- Holds the front of an equipment tray above a robot's deck, at two points.
- Deck top to tray underside: 14 mm. Both are aluminium plates, 4 mm thick.
- At each point an M4 screw passes down through the tray and into a thread in the deck. It clamps with about 2.5 kN.
- The tray and its load weigh under 5 kg, and rear clamps share that.
- Vibration from the tracks; rain and mud.
- For 40 robots a year, 80 pieces.

The screw's clamp force, not the tray's weight, sets the section. A 12 mm outside with a 4.5 mm bore, less 0.5 mm chamfers, leaves end faces of 71 mm². At 2.5 kN they see 35 MPa, which marks neither plate.

The length is 14 mm, the gap itself, so the tray is clamped hard and cannot work loose on a soft packing. The bore is the normal clearance for M4.

I turn it from 6061 bar: bore, chamfer, part off. It is the same metal as both plates, so they do not corrode each other when wet, and either end can face up.

The part in FreeCAD (millimetres):

```python
"""Tray spacer."""

import FreeCAD as App
import Part
from FreeCAD import Vector

LEAD_IN = 0.5
CLEAR = {3: 3.4, 4: 4.5, 5: 5.5, 6: 6.6, 8: 8.4}  # ISO 273
DECK_Z = 245
TRAY_Z = 263
TRAY_T = 4

UNDER_TRAY = TRAY_Z - TRAY_T
outside = 12
inside = CLEAR[4]
length = UNDER_TRAY - DECK_Z

bush = Part.makeCylinder(outside / 2, length).cut(Part.makeCylinder(inside / 2, length))
rims = [e for e in bush.Edges if isinstance(e.Curve, Part.Circle)]
bush = bush.makeChamfer(LEAD_IN, rims)

result = bush
Part.show(result)
```
